- Closes an open cable channel after the cable is laid in, and carries the clamping screw.
- Datum: top of the channel's lips, channel's centre line.
- Channel 17.8 wide, with 30 of length for each piece, open at both ends and on top.
- A groove in each wall, 22.4 across the pair, runs the full length down to 14.4 below the datum. The lips above are 4.2 thick at their inner edge, and their undersides rise outward by 15 degrees.
- Screw: M14 x 1.5, tightened to 28 N m, which lifts this part with about 8.5 kN.
- Slid in and out by hand, and must lie wholly within the channel's length.
- Live, outdoors in a box. 600,000 a year.

The lips decide the section: a T upside down, with a neck between the lips and shoulders hooked under them. One section from end to end means an extrusion, sawn, drilled and tapped. 6061-T6 carries the load and, tinned, suits a live part.

The neck is 17.4 wide and the shoulders 22, so it slides with 0.4 of play. The shoulders' tops slope by 15 degrees to match the lips. When the screw lifts the cap, the slope draws the channel's walls inward instead of spreading them.

At 25.4 long it leaves 4.6 of the channel's length free, so it is easy to place inside. The bearing is 2 x 1.6 x 25.4 = 81.3 mm² after the rounded edges: 8500/81.3 = 105 MPa.

It is 14 high, flush with the lips, which gives the screw 9 turns of thread. With the screw loose the cap slides freely and has to be held; I accept that for a plain section.

The part in FreeCAD (millimetres):

```python
"""Lug cap. z = 0 is its underside; the top of the channel's lips is at z = 14, and the channel runs along y."""

from math import radians, tan
import FreeCAD as App
import Part
from FreeCAD import Vector

CHANNEL_W = 17.8
LIP_T = 4.2
CAP_W, CAP_T, CAP_L, CAP_PLAY = 22, 14, 25.4, 0.4
HOOK = 15  # the cap's shoulders and the lips slope, so the screw's force draws the walls together
SCREW_D = 14


def shoulders(play):
    """The wide part of a lug's cap, or with play its groove; y = 0 is the top of the lips."""
    half = (CAP_W + play) / 2
    side = [(x, (x - CHANNEL_W / 2) * tan(radians(HOOK)) - LIP_T) for x in (CHANNEL_W / 4, half)] + [(half, -CAP_T - play)]
    return [(-x, y) for x, y in side] + side[::-1]


# A T: its shoulders hook under the lips, its neck stands between them.
points = [Vector(x, -CAP_L / 2, y + CAP_T) for x, y in shoulders(0)]
wide = Part.Face(Part.makePolygon(points + points[:1])).extrude(Vector(0, CAP_L, 0))
outer_edges = [e for e in wide.Edges
               if abs(e.CenterOfMass.y) < 0.01 and abs(e.CenterOfMass.x) > CAP_W / 2 - 0.01]
wide = wide.makeFillet(0.4, outer_edges)

neck_w = CHANNEL_W - CAP_PLAY
neck = Part.makeBox(neck_w, CAP_L, CAP_T, Vector(-neck_w / 2, -CAP_L / 2, 0))
top_edges = [e for e in neck.Edges
             if abs(e.CenterOfMass.y) < 0.01 and e.CenterOfMass.z > CAP_T - 0.01]
neck = neck.makeFillet(0.4, top_edges)

cap = wide.fuse(neck).removeSplitter()
cap = cap.cut(Part.makeCylinder(SCREW_D / 2, CAP_T + 2, Vector(0, 0, -1)))

result = cap
Part.show(result)
```
